Two thin links in a circuit breaker tell an auxiliary switch and a position flag whether the main shaft stands open or closed. A small pin joins each end of each link to an arm.

- All four joints are alike: an arm 4 mm thick and a link 3 mm thick, 0.5 mm apart, each with a 6 mm hole.
- The pin must let the link swing freely and must not work its way out.
- In three joints the pin goes in from the arm's side, in one from the link's.
- It must come out again for service with hand tools.
- The shaft turns 37 degrees in about 30 ms. The pin moves only a switch rotor or a light flag.
- Expect 10,000 operations in dry indoor air.
- 6,000 pins a year.

With so little load, the pin's job is to stay in and turn freely. It has a head at one end and a groove for a spring clip at the other, so it can go in from either side and come out with a screwdriver.

The shank is 5.95 mm, which gives 0.05 mm of play in the 6 mm holes. The head is 10 mm across and 2 mm thick, and so laps 2 mm over the edge of the hole all round.

Arm, gap and link add up to 7.5 mm. The groove begins at 7.7 mm, so the clip never clamps the joint. Its root is 5 mm, and 2.5 mm of shank remains beyond it to back the clip.

Turning from bar makes head, shank and groove in one setting, and free-cutting steel suits that at 6,000 a year. The strength of a better steel would be wasted here. Zinc plating keeps rust out of the joint.

The part in CadQuery (millimetres):

```python
"""Signal pin."""

import cadquery as cq

RUN = 0.05  # play of a running fit, off the shaft
CLIPS = {6: (5, 11, 0.7), 10: (8, 16, 1), 12: (9, 18.5, 1.1), 16: (12, 23, 1.3)}  # shaft: groove, outside and thickness of its DIN 6799 clip
CLIP_GAP = 0.2  # end play under a clip
PIN_HEAD = 2
PLATE_GAP = 0.5
SIGNAL_T = 4
SIGNAL_LINK_T = 3


def groove(d, face):
    """The groove of a DIN 6799 clip that stands beyond a face on a shaft along z."""
    root, _, t = CLIPS[d]
    return (
        cq.Workplane("XY", origin=(0, 0, face + CLIP_GAP))
        .circle(d)
        .circle(root / 2)
        .extrude(t + 0.05)
    )


def headed_pin(d, grip, play=RUN, lead=0.5):
    return (
        cq.Workplane("XY")
        .circle((d + 4) / 2)
        .extrude(-PIN_HEAD)
        .faces("<Z")
        .edges()
        .chamfer(lead)
        .faces(">Z")
        .workplane()
        .circle((d - play) / 2)
        .extrude(grip + 3.5)
        .faces(">Z")
        .edges()
        .chamfer(lead)
        .cut(groove(d, grip))
    )


result = headed_pin(6, SIGNAL_T + PLATE_GAP + SIGNAL_LINK_T)
```
